- Registers a reticle pod on a bench tool by entering a hole in the pod's door. Two per tool, 300 a year.
- Datum: the seat, which is the top face of a 15 mm acetal deck.
- The pod's standard asks for a Ø8.5 mm pin, 11 mm high above the seat.
- The deck has a plain Ø6 mm through hole for it; nothing may stand out below the deck.
- The pod comes down by hand and can be up to 3 mm off centre when the pin meets the hole.
- Side load: 45 N if the pod's latch jams.
- ISO class 3 clean room, wiped with isopropanol and water. The pin must not shed particles or rust.

A pod 3 mm off centre has to slide into place, so the pin ends in a 90° cone with a 1.5 mm nose radius. The cone starts 7.4 mm above the seat and catches a hole edge up to 3.2 mm off.

The 8.5 mm body stands on the deck with a 1.2 mm shoulder all round, which sets the 11 mm height without measuring. Below it, a 6.05 mm shank presses into the 6 mm hole. It is 12 mm long, so it ends 3 mm inside the deck, and a short taper starts it straight.

Stainless 304 turned from bar is strong enough: 45 N at the top of the cylinder gives 45 × 7.4 / 21.7 = 15 MPa in the shank. Polishing and passivating keep the surface from shedding.

CAD program (CadQuery, mm):

```python
"""Cone pin."""

from math import sqrt
import cadquery as cq

PIN_H = 11
CONE_PIN_D = 8.5
CONE_TIP_R = 1.5
CONE_PIN_HOLE = 6
SHANK_L = 12
PRESS = 0.05
LEAD_L, LEAD_IN = 0.8, 0.3  # taper on pressed ends


def shank(d, length):
    """Half the section of a pressed end below z = 0, with its lead-in."""
    return (0, -length), (d / 2 - LEAD_IN, -length), (d / 2, LEAD_L - length), (d / 2, 0)


r = CONE_PIN_D / 2
apex = PIN_H + CONE_TIP_R * (sqrt(2) - 1)
nose = CONE_TIP_R / sqrt(2)

result = (
    cq.Workplane("XZ")
    .polyline([*shank(CONE_PIN_HOLE + PRESS, SHANK_L), (r, 0), (r, apex - r), (nose, apex - nose)])
    # Rounded nose on the 90 degree cone
    .tangentArcPoint((0, PIN_H), relative=False)
    .close()
    .revolve(360, (0, 0, 0), (0, 1, 0))
)
```
